Under a toy rover's clear dome, this white interior seats two crew figures and shows them a console. Measured from the dome's axis on the cabin floor, with x toward the tail, the cabin is a round well of 68 mm radius with a locker in it from x = 43.5. The floor is 1.8 mm thick and has 3.1 mm holes at x = -37.5 and 17.5 on the centre line. The figures stand at x = 18.5, 23 mm either side; each reaches 21 mm forward, 15 mm back and 16.4 mm sideways, and has hollow arms, 3.2 mm wide inside, 13.5 mm either side of its middle. A black screen tile of 11 x 17 x 1.2 mm belongs on the console. Nothing loads it but parcel shocks, which must not shift the crew, and 50,000 are made yearly.

This piece is seen from above only, so it can be an open shell. I mould it in white HIPS, which takes solvent cement for the floor, the figures and the screen.

It is 102 mm long and 98 mm wide, which leaves 3 mm to the locker. A wall follows the console from below, 1.6 mm thick on top and 1.9 to 2.9 mm in the sloping sides, which cool last; a solid console 13.5 mm high would sink at the surface.

The crew sit in a pit of 40 x 84 mm, whose floor lies on the cabin floor. Four lugs, 2.9 mm wide, stand in the hollow arms and place the figures sideways while the cement sets. Lengthwise a figure can still slide 2.3 mm forward, so it is pushed back as it is cemented. It then stops with the front ends of its hollow arms on the lugs, within 0.3 mm of its place; with the lugs 1.5 mm further toward the tail, it would slide 1.3 mm back, to the pit's wall. Two 3 mm pegs place the whole piece in the floor's holes.

The screen's seat is 0.8 mm deep, so the tile stands 0.4 mm proud. Desk, dial, knobs and levers are all raised and drafted, to come straight out of the cavity without slides. The desk's outer front corner and the dial therefore stand 0.4 and 0.5 mm inside the edge of the console's top. If each stood 0.5 mm further toward the nose and 0.5 mm further from the centre line, the corner would jut 0.3 mm past that edge, and the dial 0.2 mm, and both would catch in the cavity.

The part in CadQuery (millimetres):

```python
"""Cockpit. z = 0 is the cabin floor; x counts toward the tail, and the dome's axis is at x = -57.5."""

import math
import cadquery as cq

SHELL = 1.6  # smaller mouldings
DRAFT = 1
PEG_D = 3
COCKPIT_NOSE_X, COCKPIT_BOW_X, COCKPIT_TAIL_X, COCKPIT_HALF, COCKPIT_H = -119, -88, -17, 49, 5
COCKPIT_PEG_X, CREW_LUG_X, CREW_WALL = (-95, -40), -16.5, 1.3
COWL_X, COWL_FOOT, COWL_TOP, COWL_H = -65, (46, 43), (23, 40), 13.5
PIT_X, PIT_SIZE = -42.5, (40, 84)
SCREEN_X, SCREEN_SIZE, SCREEN_TOP = -75, (11, 17, 1.2), 16.5
DIAL_AT, DIAL_D = (-73, 26.5), 14  # dial and desk stay inside the edge of the console's top
DESK, KNOB_X, KNOB_YS, KNOB_D = [(-83, -14), (-75.5, -34.5), (-70, -36), (-71, -14)], -68, (-19, -33), 2.4
CREW_AT = (-39, 23)
ARM_Y = 13.5
ARM = (23, 5.8, 7)


def tan(degrees):
    return math.tan(math.radians(degrees))


def both(x, y, z=0):
    """A place and its twin across the centre line."""
    return [(x, -y, z), (x, y, z)]


def spun(*outline):
    """A body of revolution about z from (radius, z) corners."""
    return cq.Workplane("XZ").polyline(outline).close().revolve(360, (0, 0), (0, 1))


def post(d, z0, z1, taper=DRAFT):
    """A round post or core pin that is d across at z0 and narrows toward z1."""
    return spun((0, z0), (d / 2, z0), (d / 2 - abs(z1 - z0) * tan(taper), z1), (0, z1))


def block(length, width, z0, z1, corner=0, taper=DRAFT):
    """A block that has its size at z0 and narrows toward z1."""
    foot = cq.Plane(origin=(0, 0, z0), xDir=(1, 0, 0), normal=(0, 0, z1 - z0))
    plan = cq.Sketch().rect(length, width)
    if corner:
        plan = plan.vertices().fillet(corner)
    return cq.Workplane(foot).placeSketch(plan).extrude(abs(z1 - z0), taper=taper)


def put(shape, *places):
    """A feature at each place."""
    return cq.Workplane("XY").pushPoints(places).eachpoint(lambda at: shape.val().moved(at))


def cowl_plan(size, z, inset):
    return (
        cq.Workplane("XY", origin=(COWL_X - inset, 0, z))
        .ellipseArc(size[0] - 3.5 * inset, size[1] - 1.3 * inset, 90, 270, startAtCurrent=False)
        .close()
        .val()
    )


def pit(grow=0):
    """The well that the crew sit in."""
    well = block(PIT_SIZE[0] + 2 * grow, PIT_SIZE[1] + 2 * grow, COCKPIT_H + 1, SHELL - grow, 3 + grow, taper=3)
    return well.translate((PIT_X, 0, 0))


def cockpit_body(inset=0):
    half = COCKPIT_HALF - inset
    plan = (
        cq.Sketch()
        .segment((COCKPIT_BOW_X, -half), (COCKPIT_TAIL_X - inset, -half))
        .segment((COCKPIT_TAIL_X - inset, half))
        .segment((COCKPIT_BOW_X, half))
        .arc((COCKPIT_BOW_X, half), (COCKPIT_NOSE_X + inset, 0), (COCKPIT_BOW_X, -half))
        .assemble()
        .vertices("<X")
        .fillet(20)
    )
    cowl = cq.Solid.makeLoft(
        [
            cowl_plan(COWL_FOOT, COCKPIT_H - inset, inset),
            cowl_plan((COWL_TOP[0] + 2 * inset, COWL_TOP[1]), COWL_H - inset, inset * 1.1 + 0.3),
        ],
        True,
    )
    screen = block(SCREEN_SIZE[0] + 4 - 2 * inset, SCREEN_SIZE[1] + 4 - 2 * inset, COWL_H - 2, SCREEN_TOP - inset * 1.3, taper=5)
    return (
        cq.Workplane("XY")
        .placeSketch(plan)
        .extrude(COCKPIT_H - inset, taper=5)
        .union(cq.Workplane(obj=cowl))
        .union(put(screen, (SCREEN_X, 0)))
    )


cockpit = cockpit_body().cut(cockpit_body(SHELL))
above_deck = cq.Workplane("XY", origin=(PIT_X, 0, COCKPIT_H - 0.5)).box(
    PIT_SIZE[0] + 20, PIT_SIZE[1] + 20, 10, centered=(True, True, False)
)
cockpit = cockpit.union(pit(SHELL).cut(above_deck)).cut(pit())

# console: the screen's seat, a desk with two knobs on the left, a dial and a key pad on the right, two levers between the crew
cockpit = cockpit.cut(put(block(SCREEN_SIZE[0] + 0.2, SCREEN_SIZE[1] + 0.2, SCREEN_TOP, SCREEN_TOP - 0.8, taper=0), (SCREEN_X, 0)))
desk = (
    cq.Workplane("XY", origin=(0, 0, COWL_H))
    .polyline(DESK)
    .close()
    .moveTo(-76, 15)
    .rect(11, 6)
    .extrude(0.8, taper=10)
)
cockpit = (
    cockpit.union(desk)
    .union(put(post(KNOB_D, 0, 1.2, 10), *[(KNOB_X, y, COWL_H) for y in KNOB_YS]))
    .union(put(spun((DIAL_D / 2 - 1.3, 0), (DIAL_D / 2, 0), (DIAL_D / 2 - 0.2, 1), (DIAL_D / 2 - 1.1, 1)), (*DIAL_AT, COWL_H)))
    .union(put(spun((1.8, 0), (3.2, 0), (3, 1.2), (2, 1.2)), (*DIAL_AT, COWL_H)))
    .union(put(block(7, 2.4, SHELL, 8, 1, taper=2), *both(-58, 4)))
)

# pegs into the cabin floor, and lugs that stand in the front ends of the crew's hollow arms
lug = block(6, ARM[1] - 2 * CREW_WALL - 0.3, SHELL, SHELL + 1.6, 0.8, taper=5)
cockpit = (
    cockpit.union(put(post(PEG_D + 0.3, COCKPIT_H + 4, 0), (COCKPIT_PEG_X[0], 0)))
    .union(put(post(PEG_D, 0, -2.5, 0), *[(x, 0) for x in COCKPIT_PEG_X]))
    .union(put(lug, *[at for side in (-1, 1) for at in both(CREW_AT[0] + CREW_LUG_X, CREW_AT[1] + side * ARM_Y)]))
)

result = cockpit
```
